Each gripper finger is moved by a toothed bar. Measure along its travel from the finger's gripping face, positive toward the finger's back, and sideways from the pinion's axis.

The pinion is steel, module 1, 18 teeth, 20°, with teeth 8.2 mm wide. The gripping face travels from 0 to 45 mm from the pinion's axis. At 15 mm, a gap of the pinion faces the bar squarely. The bar slides in an anodised aluminium groove, 80 mm long and centred on the pinion, 9.08 mm wide and 9 mm deep under a lid of bare aluminium. The groove's inner side is 7.96 mm from the axis.

The finger sits above the lid, on two M3 screws at 16 and 23 mm, 13.4 mm from the axis. The drive pushes with up to 50 N, and the fruit pushes back with 36 N, 70 mm above the bar. Little grease, damp air. 100 a year.

Brass C360 runs well against both steel and anodised aluminium with little grease, does not rust and cuts cleanly. The bar is milled, then its teeth are cut.

Its section is 9 × 8.92 mm, so it slides with 0.08 mm of play each way. The length is 80 mm. In front, 28 mm covers the finger's screws with 5 mm to spare. Behind, 52 mm is needed because the face moves 45 mm out: the bar's end is then still 7 mm past the pinion, and 47 mm stays in the groove. Against the 36 N × 70 mm of tipping that means about 55 N at each end. The rear end presses up on the lid, whose bare aluminium would gall and wear under the brass with so little grease: the lid must be anodised like the groove before the gripper is built.

The 18 tooth spaces run from −48 to 5 mm, the stretch that meets the pinion, with a tooth at −15 mm to suit the pinion's gap. They are 2.25 mm deep and leave 6.75 mm of solid bar. At 50 N a tooth's root sees roughly 13 MPa. The two M3 threads run right through, clear of the teeth.

The model, in build123d:

```python
"""Rack. Its finger's gripping face lies on x = 0."""

from math import pi, radians, tan
from build123d import *

HEAD_TOP = 239
MODULE = 1
PINION_TEETH = 18
RACK_L, RACK_W, RACK_H, RACK_AHEAD, RACK_PLAY = 80, 9, 9, 28, 0.08
PINION_R = MODULE * PINION_TEETH / 2
RACK_Y = PINION_R + 4.4
JAW_OPEN = 15
FINGER_SCREWS = (16, 23)
UP, DOWN = (Align.CENTER, Align.CENTER, Align.MIN), (Align.CENTER, Align.CENTER, Align.MAX)
CUT = Mode.SUBTRACT


def hole(d, depth):
    Cylinder(d / 2, depth, align=DOWN, mode=CUT)


def mirrored(half):
    """An outline from its half at +x."""
    return list(half) + [(-x, *rest) for x, *rest in reversed(half)]


RACK_Z = HEAD_TOP - RACK_H


def rack_gaps():
    step = pi * MODULE
    return [x for k in range(-20, 20) if RACK_AHEAD - RACK_L + 2 < (x := (k + 0.5) * step - JAW_OPEN) < 8]


flank, root, tip = tan(radians(20)), PINION_R + 1.25 * MODULE, PINION_R - MODULE
with BuildPart() as rack:
    with Locations((RACK_AHEAD - RACK_L / 2, tip + RACK_W / 2, RACK_Z)):
        Box(RACK_L, RACK_W, RACK_H - RACK_PLAY, align=UP)
    with BuildSketch(Plane.XY.offset(RACK_Z)):
        with Locations(*[(x, 0) for x in rack_gaps()]):
            Polygon(*mirrored([(pi * MODULE / 4 + MODULE * flank, tip), (pi * MODULE / 4 - 1.25 * MODULE * flank, root)]), align=None)
    extrude(amount=RACK_H, mode=CUT)
    with Locations(*[(x, RACK_Y, HEAD_TOP) for x in FINGER_SCREWS]):
        hole(3, RACK_H)

result = rack.part
```
